A printed electronics box in a boat's bilge, 120 x 170 mm with 7 mm corners, needs a cover through which the board can be inspected without breaking the seal. Four M4 screws hold it, at 53 and 78 mm from the box's centre lines, in threaded inserts 6 mm deep. On the 4 mm wide rim lies a 3 mm foam seal; spacers at the screws stop it at 2 mm, and it then pushes back with about 0.05 MPa. Between screws the cover has to keep that seal squeezed. Two boxes are built a year.

Clear acrylic sheet shows a lamp or a trace of water inside, and a laser cuts outline and holes in one go.

Thickness is the real question, because the long sides run 156 mm from screw to screw with nothing between. The foam pushes up with 0.05 x 4 = 0.2 N per mm. Taking half the lid as a beam 60 mm wide, an 8 mm sheet bows by about 0.2 mm, which leaves most of the 1 mm squeeze. A 4 mm sheet is eight times as flexible, and in the middle it would give up more than half of the squeeze before the foam's push balanced it. So it is 8 mm. The holes are 4.5 mm, loose round the screws so that the acrylic isn't stressed at their edges. The outline matches the box, corners included.

CAD program (build123d, mm):

```python
"""Case lid."""

from build123d import *

SIDES = MINUS, PLUS = (-1, 1)
CLEAR = {2: 2.4, 3: 3.4, 4: 4.5, 5: 5.5, 8: 8.5}  # clearance holes
GASKET_GAP = 2
GASKET_STOP = (4.2, 6, GASKET_GAP)
CASE = (120, 170, 56)
CASE_WALL = 4
CASE_R = 7
CASE_LID_T = 8
CASE_CORNERS = [(along * (CASE[0] / 2 - CASE_R), side * (CASE[1] / 2 - CASE_R)) for along in SIDES for side in SIDES]


def case_window():
    with BuildSketch() as window:
        Rectangle(CASE[0] - 2 * CASE_WALL, CASE[1] - 2 * CASE_WALL)
        with Locations(*CASE_CORNERS):
            RectangleRounded(2 * CASE_R - 2, 2 * CASE_R - 2, 3, mode=Mode.SUBTRACT)
    return max(window.faces(), key=lambda face: face.area)


thickness = CASE_LID_T
window = False

with BuildPart() as cover:
    with BuildSketch():
        RectangleRounded(*CASE[:2], CASE_R)
        if window:
            add(case_window(), mode=Mode.SUBTRACT)
        with Locations(*CASE_CORNERS):
            Circle((GASKET_STOP[1] if window else CLEAR[4]) / 2, mode=Mode.SUBTRACT)
    extrude(amount=thickness)

result = cover.part
```
